A sewer crawler has a short rail on its deck, under which crews pass a 5 mm lashing cord. Two posts hold the rail off the deck, one at each end. The rail is an 8 mm round bar with 1 mm flats at its ends, so 6 mm of it is left under the screw head, and its round middle hangs 1 mm below the flat that rests on the post. An M4 x 20 screw passes through rail and post and needs 6 mm of thread in the aluminium deck. Each post may see 50 N sideways, in sewage and under wash-down. 200 are needed a year.

The screw settles the height: 20 − 6 in the rail − 6 in the deck leaves 8 mm. The rail's middle then clears the deck by 7 mm, enough for the cord.

The post is a plain ring, 10 mm across, with a 4.5 mm clearance hole. At the rail, 50 N acts about 11 mm above the deck. Tipping over the foot's 4.5 mm radius, inside its chamfer, therefore asks only about 120 N of clamping from the screw, so no wider foot is needed.

It is turned from 303 stainless bar and parted off, because that steel cuts freely and stands the wet without a coating. Both outer edges have a 0.5 mm chamfer, so they do not cut the cord or a glove.

The part in build123d (millimetres):

```python
"""Grab post."""

from functools import cache
from build123d import *

CLEAR = {1.6: 1.8, 2: 2.4, 2.5: 2.9, 3: 3.4, 4: 4.5, 5: 5.5, 6: 6.6, 8: 9}
GRAB_POST = 8


def figure(*points):
    with BuildSketch() as s:
        Polygon(*points, align=None)
    return s.sketch if s.face().normal_at().Z > 0 else figure(*points[::-1])


def spun(*points):
    """The solid that a half section (radius, z) gives about Z."""
    with BuildPart() as p:
        revolve(Plane.XZ * figure(*points), Axis.Z)
    return p.part


def turned(start, outside, inside=(), edge=0.5, mode=Mode.ADD):
    """A stepped round about Z; each step is (diameter, z at its end). Open edges get a lead-in chamfer."""
    def stair(steps):
        ends = [start] + [z for _, z in steps]
        return [(d / 2, z) for (d, _), *both in zip(steps, ends, ends[1:]) for z in both]

    points = stair(outside) + stair(inside or [(0, outside[-1][1])])[::-1]
    points = [Vector(*p) for p in points]
    near = lambda k: points[k % len(points)]
    convex = lambda k: (near(k) - near(k - 1)).cross(near(k + 1) - near(k)).Z > 0
    section = []
    for k, corner in enumerate(points):
        legs = [near(k + way) - corner for way in (-1, 1)]
        at_groove = any(not convex(k + way) and not convex(k + 2 * way) for way in (-1, 1))
        if edge and corner.X and convex(k) and not at_groove and min(leg.length for leg in legs) > 2 * edge:
            section += [corner + leg.normalized() * edge for leg in legs]
        else:
            section.append(corner)
    add(spun(*[(p.X, p.Y) for p in section]), mode=mode)


@cache
def make_grab_post():
    with BuildPart() as p:
        turned(0, [(10, GRAB_POST)], [(CLEAR[4], GRAB_POST)], edge=0)
        chamfer(p.edges().filter_by(GeomType.CIRCLE).group_by(SortBy.RADIUS)[-1], 0.5)
    return p.part


result = make_grab_post()
```
